Four battery cells stand side by side in a mobile robot, 284 mm across in all and 182 mm long, with live poles on top: 12.8 V, 160 Ah. A dropped spanner must not bridge them. Your part covers the poles and sits under the steel strap that holds the cells.

Heights are from the cell tops. The strap runs across all four cells along their middle. It is 30 mm wide, its underside is 9 mm up, and it is 287 mm wide inside with 7.5 mm inner bend radii. A soft pad beneath your part needs at least 5 mm. Pole bolts stand 53 mm either side of the strap's centre line and reach 15 mm up. Thin leads cross from 32 mm up. Ten a year.

It must insulate, so I use 3 mm ABS sheet, laser-cut and bent hot over a form.

The middle is a flat trough under the strap, with its underside 6 mm above the cells, which leaves the pad its room. The trough's floor is flat for about 29 mm, so the 30 mm strap lies in it with its edges at the start of the bends, and the sloping sides keep the guard from slipping out.

From there two wings rise 18 mm and run out level to 88 mm, 3 mm short of the cells' ends. Their undersides are 24 mm up, 9 mm over the pole bolts, and their tops at 27 mm stay below the leads.

The guard is 272 mm long, so it ends where the strap's inner bends begin.

The part in CadQuery (millimetres):

```python
"""Pole guard. Lies under the strap, between its bends; its wings rise on both sides of the strap, and cover the poles.
z = 0 is the underside of the trough, 6 mm above the cell tops."""

import math
import cadquery as cq

SKIN = 3  # ABS sheet
HEAT_R = 5  # inner radius of a hot bend
CELL_T = 71
CELL_L = 182
CELL_COUNT = 4
STRAP_W = 30
STRAP_R = 7.5
STRAP_PLAY = 1.5
STRAP_HALF = CELL_COUNT * CELL_T / 2 + STRAP_PLAY
RISE = 18  # from the trough to the wings

half = [(STRAP_W / 2 + 4, 0), (STRAP_W / 2 + 14, RISE), (CELL_L / 2 - 3, RISE)]
(y0, _), (y1, _), (y2, _) = half
miter = SKIN * math.tan(math.atan2(RISE, y1 - y0) / 2)
half += [(y2, RISE + SKIN), (y1 - miter, RISE + SKIN), (y0 - miter, SKIN)]

guard = (
    cq.Workplane("YZ")
    .polyline(half + [(-y, z) for y, z in half[::-1]])
    .close()
    .extrude(STRAP_HALF - STRAP_R, both=True)
)

# insides of the bends, then their outsides
guard = (
    guard.edges("|X")
    .filter(lambda e: abs(e.Center().y) < y2 - 1 and SKIN - 0.1 < e.Center().z < RISE + 0.1)
    .fillet(HEAT_R)
)
guard = (
    guard.edges("|X")
    .filter(lambda e: abs(e.Center().y) < y2 - 1 and not 0.1 < e.Center().z < RISE + SKIN - 0.1)
    .fillet(HEAT_R + SKIN)
)

result = guard
```
